Under the lamp holder of a glazed lantern there are screw heads, a nut and a spacer that nobody should see. Design the ornamental cover that hides them, 2,000 a year.

Measure from the top face of the chamber's floor. The cover rests on the spacer, a 15 mm tube that ends 27.4 mm up. An M10 threaded tube passes through it on the axis, and the holder's 18 mm base clamps it from above. A decorative tube, 41 mm outside, stands loose on the cover round the holder.

The glazed cage is lifted straight up over it, through a round opening of 101 mm. A drain in the floor, 42 mm from the axis, must still get air and condensate from the chamber. The cover carries only the decorative tube's weight, but a 60 W bulb warms it.

A round, thin, visible cover is a job for spinning. I take 0.76 mm brass, which matches a lantern and bears the lamp's heat.

The rim is 98 mm across, so the cage's opening passes it with 1.5 mm all round. The dome is 27.5 mm deep. Its crown sits on the spacer, so the rim ends about 0.7 mm above the floor, and through that gap air and water reach the drain.

The crown is flat out to 21 mm radius, just enough for the 41 mm tube to stand on. From there the wall goes down in steps for looks. The radius never shrinks on the way to the rim, so the shell comes off its mandrel, and the outside corners have at least 1.6 mm radius, about two thicknesses. The centre hole is 10.5 mm for the M10 tube.

CAD program (FreeCAD, mm):

```python
"""Socket dome. A spun shell, its crown at z = 0."""

import math

import FreeCAD as App
import Part
from FreeCAD import Vector

SPUN = 0.76
NIPPLE_HOLE = 10.5
DOME_H = 27.5  # its rim stands clear of the floor, so that air and condensate reach the drain
SOCKET_DOME = [(NIPPLE_HOLE / 2, 0), (27, 0, 7), (28.5, 10, 1.6), (41, 12, 9), (43.5, 21.5, 1.6), (49, 22, 2.4), (49, DOME_H)]


def face_points(rows, inset):
    """The ends of the lines and the ends and middles of the corner arcs of a face that lies inset to the right of rows."""
    corners = [Vector(row[0], 0, row[1]) for row in rows]
    ways = [(b - a).normalize() for a, b in zip(corners, corners[1:])]
    rights = [Vector(way.z, 0, -way.x) for way in ways]

    points = [corners[0] + rights[0] * inset]
    for i in range(1, len(rows) - 1):
        radius = rows[i][2]
        half = ways[i - 1].getAngle(ways[i]) / 2
        setback = radius * math.tan(half)
        to_centre = (ways[i] - ways[i - 1]).normalize()
        right = (rights[i - 1] + rights[i]).normalize()
        points.append(corners[i] - ways[i - 1] * setback + rights[i - 1] * inset)
        points.append(corners[i] + to_centre * (radius / math.cos(half) - radius) + right * inset)
        points.append(corners[i] + ways[i] * setback + rights[i] * inset)
    points.append(corners[-1] + rights[-1] * inset)
    return points


def draw_face(points):
    """Lines and tangent arcs by turns, from the first point on."""
    edges = [Part.makeLine(points[0], points[1])]
    for arc_start, arc_mid, arc_end, line_end in zip(points[1::3], points[2::3], points[3::3], points[4::3]):
        edges.append(Part.Arc(arc_start, arc_mid, arc_end).toShape())
        edges.append(Part.makeLine(arc_end, line_end))
    return edges


def wall(rows, thickness):
    """The section of a sheet whose outer face runs through rows of (x, z, corner radius)."""
    outer = face_points(rows, 0)
    inner = face_points(rows, thickness)[::-1]
    edges = draw_face(outer) + [Part.makeLine(outer[-1], inner[0])]
    edges += draw_face(inner) + [Part.makeLine(inner[-1], outer[0])]
    return Part.Face(Part.Wire(edges))


def shell_rows(profile):
    return [(r, -depth, *radius) for r, depth, *radius in profile]


profile = SOCKET_DOME

result = wall(shell_rows(profile), SPUN).revolve(Vector(0, 0, 0), Vector(0, 0, 1), 360)
Part.show(result)
```
